- A sensor lead leaves an electronics hub through a window in a milled metal plate. This part keeps its jacket off the metal's edges.
- The window is 9 x 5 mm with 2.2 mm corners. The plate is 4 mm thick there.
- Datum: the plate's outer face. Nothing should stand out past it, since another lead moves there. Inside, there is 6 mm of free depth.
- The lead is 1.6 mm thick. Its plug, 1.9 mm thick and small enough for a 6 mm round hole, must pass with the part in place.
- The lead lies still here, and nothing loads the part but the lead's own push; indoors.
- 400 a year: two per product.

The plug sets the opening and the window sets the outside, so the wall has to fit between them. At 0.8 mm it leaves 7.1 x 3.1 mm inside, enough for the plug laid flat.

Outside, the bush is 8.7 x 4.7 mm. The 0.15 mm gap all round takes glue and the spread of a printed part. It is 4.5 mm long: flush with the plate's outer face and 0.5 mm proud inside, so the lead cannot touch the inner metal edge either.

Powder-printed nylon is smooth enough for a lead that does not move here, and 400 a year would not repay a mould. It is printed upright, so that every layer has the same outline and the rounded corners come out without steps. The loose powder is blasted out of the open bore afterwards.

The model, in build123d:

```python
"""Lead bush. Lines a window; its mouth is at z = 0."""

from build123d import *

LEAD_WINDOW, BUSH_WALL, BUSH_LENGTH, BUSH_PLAY = (9, 5, 2.2), 0.8, 4.5, 0.15  # wide enough for a plug

with BuildPart() as bush:
    with BuildSketch():
        for inset, mode in ((BUSH_PLAY, Mode.ADD), (BUSH_PLAY + BUSH_WALL, Mode.SUBTRACT)):
            RectangleRounded(LEAD_WINDOW[0] - 2 * inset, LEAD_WINDOW[1] - 2 * inset, LEAD_WINDOW[2] - inset, mode=mode)
    extrude(amount=-BUSH_LENGTH)

result = bush.part
```
